Air filters in a cleanroom cabin are pressed on a foam gasket by two clamp bars. Cleanroom staff change them, so the gasket's squeeze must not depend on how hard they tighten. Four of these parts round each filter stop the bars.

- Datum: the 3 mm steel plate that the gasket presses on. It has 7 mm holes at 320 mm either side of the filter's middle and 291 mm above and below it.
- Filter: 610 x 610 mm, 69 mm thick, plus an 8 mm gasket that seals at 25 to 40% squeeze.
- Bars: 2 mm steel, lying on the filter's front, with 9 mm holes for M6 x 12 screws.
- The filter may stand 2 mm off centre.
- Pull on each part: estimated at 565 N, still to be tested.
- The plate is painted once these parts are on it.
- 3,200 a year.

The length does the work here. Filter and gasket measure 69 + 8 = 77 mm, and the bar stops at 74.5 mm, so the gasket is squeezed by 2.5 mm, or 31%. Anything from 73.8 to 75.0 mm would stay within 25 to 40%, which is easy to hold in turning.

The pillar is turned from 12 mm S235 bar, which welds to the steel plate. A 6.8 mm spigot, 1 mm long, finds the plate's hole and sets the position before welding. End and thread are masked from the paint, so that it neither adds to the length nor clogs the screw.

At 12 mm across, the end leaves a land of 1.5 mm round the bar's 9 mm hole. Strength asks for less: even the spigot's 36 mm² alone would carry 565 N at about 16 MPa. The filter's edge stays at least 7 mm away, even off centre.

The M6 thread is 13 mm deep. The screw enters by 12 - 2 = 10 mm, so it clamps the bar before it can bottom.

The model, in CadQuery:

```python
"""Clamp pillar."""

import cadquery as cq

PILLAR_D = 12
PILLAR_SPIGOT = 6.8
PILLAR_SPIGOT_L = 1
PILLAR_BORES = {5: (10, 4.2, 13.5), 6: (13, 5, 17)}  # by thread: its depth, core, drilled depth
HEPA_T = 69
HEPA_GASKET_T = 8
HEPA_SQUEEZE = 2.5
CLAMP_THREAD = 6
CLAMP_PILLAR_L = HEPA_T + HEPA_GASKET_T - HEPA_SQUEEZE


def turned(*profile):
    """Revolves an outline of (radius, z) about z."""
    return cq.Workplane("XZ").polyline(profile).close().revolve(360, (0, 0), (0, 1))


def disc(diameter, low, high):
    return cq.Workplane("XY", origin=(0, 0, low)).circle(diameter / 2).extrude(high - low)


length = CLAMP_PILLAR_L
thread = CLAMP_THREAD

depth, core, drilled = PILLAR_BORES[thread]
post = (
    disc(PILLAR_D, 0, length)
    .union(disc(PILLAR_SPIGOT, -PILLAR_SPIGOT_L, 0))
    .cut(disc(thread, length - depth, length))
    .cut(turned((0, length), (core / 2, length), (core / 2, length - drilled + 0.18 * core), (0, length - drilled)))
)

result = post
```
